In a sliding fibre tray, loose fibre loops and splices must be kept from rising and catching the tray above. The technician wants to see them without opening anything, and to open it without a tool.

Datum: the front catch line, at the tray's middle.
- Six fixed snap hooks, each 6 mm wide: three on the front line and three on a line 137 mm behind it, at 0 and ±172 mm across. Their stems stand 0.2 mm outside the lines, and their noses reach 0.7 mm inwards over them.
- The noses' undersides are 0.7 mm above the cover's supports, which are two drums of 70 mm diameter, 68 mm behind the front line and ±120 mm across.
- Room: ±189 mm across, 5 mm in front of the front line (plugs begin there) and 6 mm behind the rear one. The tray above slides about 4 mm over the supports, 3 mm at the sides. It hides the whole cover even when this tray is drawn out to its stop; with both latches pressed fully by hand, the tray comes right out.
- No load but the fibres' own spring. Dry room, 5 to 40 °C.
- 48 a frame, 48,000 a year.

With 0.7 mm under the hooks, the cover has to be a film. Clear polycarbonate of 0.5 mm leaves 0.2 mm of play, shows the fibres and can be bowed many times without cracking. They are seen through it only with the tray right out of its box; until then the tray above hides the film.

It is cut flat with a steel-rule die. At 48,000 a year this is cheap, and the outline can hold as many notches as needed at no extra cost.

The sheet is 374 × 145 mm with corners of 6 mm radius. It stays 2 mm clear of the tray's walls at each side and reaches 4 mm beyond both catch lines. Where a hook stands, a notch 6.6 mm wide goes back to the line, so the hooks also locate the cover in both directions.

To fit it, one edge goes under its three hooks and the film is bowed until the other edge passes the noses. Shortening 137 mm by 0.7 mm takes a bow of about 6 mm, which a finger can make. The tray must be right out of its box for this, to fit the cover or to open it: the tray above leaves only about 3.5 mm over the film.

The part in FreeCAD (millimetres):

```python
"""Tray cover. The front catch line is at y = 146 and the rear one at y = 283; the underside is at z = 0."""

import FreeCAD as App
import Part
from FreeCAD import Vector

PLAY = 0.3
COVER_T = 0.5
COVER_W, COVER_Y, COVER_HOOKS = 374, (146, 283), (-172, 0, 172)  # it begins behind the pigtails' plugs; its hooks stand clear of them
HOOK_W = 6
SIDES = (-1, 1)

HOOKS = [(x, y + s * 5 / 2) for x in COVER_HOOKS for y, s in zip(COVER_Y, SIDES)]

cover = Part.makeBox(COVER_W, COVER_Y[1] - COVER_Y[0] + 8, COVER_T, Vector(-COVER_W / 2, COVER_Y[0] - 4, 0))
upright = [e for e in cover.Edges if abs(e.tangentAt(e.FirstParameter).z) > 0.9]
cover = cover.makeFillet(6, upright)

notch_w = HOOK_W + 2 * PLAY
notches = [Part.makeBox(notch_w, 5, COVER_T, Vector(x - notch_w / 2, y - 5 / 2, 0)) for x, y in HOOKS]

result = cover.cut(notches).removeSplitter()
Part.show(result)
```
